On our glass-lifting crawler each travel motor sits on a steel flange that stands beside the hull. We need a tie between the two, so that the belt's pull can't twist the flange. Hull wall and flange are parallel, 53.95 mm apart. Measured from the sprocket axis, one tie stands square to the line straight ahead, its mid-plane 106 mm out. The other stands square to a line 30° above straight back, 95 mm out. Six M10 bolt heads, 16 mm across flats, lie on a 170 mm circle, one of them straight ahead. Opposite each head beside a tie, the hull wall has a 28 mm hole for the socket, closed by a plug. The flange's rear edge is an arc of 112 mm radius about the axis. Behind the axis the belt runs round at 130 mm radius, and mud needs 15 mm of room there. Peak belt pull is 7.6 kN, 71 mm outboard of the flange. It works in wet and dirt. Two per track, 160 a year.

Both places can take the same flat plate, so one shape does for all four: 53.95 x 100 mm, laser-cut from 9.53 mm S355 and welded along both 100 mm edges.

The belt's pull twists the flange with 7.6 × 71 = 540 Nm. The ties stand 188 mm apart along the machine, so each takes 2.9 kN, or 3 MPa over its section. Strength therefore doesn't set the size.

The width comes from the rear place. There the outer corners lie √(99.8² + 50²) = 112 mm from the axis, just on the flange and 18 mm inside the belt. On the inner side the plate passes the bolt heads by about 7 mm in both places. It passes the socket holes by only 2 to 3 mm, so the inner weld on the hull wall stops short of each hole. At the rear place the outer weld on the flange ends 10 mm before each corner, where the flange's edge leaves no room for it. The edges stay straight and square, so the plate can go in either way round. Powder coating protects it, and sealant then closes the open joint wherever a weld stops short, since powder doesn't get in there.

The part in CadQuery (millimetres):

```python
"""Drive stay, drawn as it stands ahead of the sprocket: x from the machine's middle, y up from the ground with the sprocket axis at y = 165, z through the plate."""

import cadquery as cq

T10 = 9.53
T19 = 19.05
TRACK_X = 375
FRAME_HALF = 62
FRAME_T = T19
STAY_Z = (115, 215)
TUB_HALF = 240

result = (
    cq.Workplane("XY", origin=(TUB_HALF, STAY_Z[0], 0))
    .box(TRACK_X - FRAME_HALF - FRAME_T - TUB_HALF, STAY_Z[1] - STAY_Z[0], T10, centered=False)
)
```
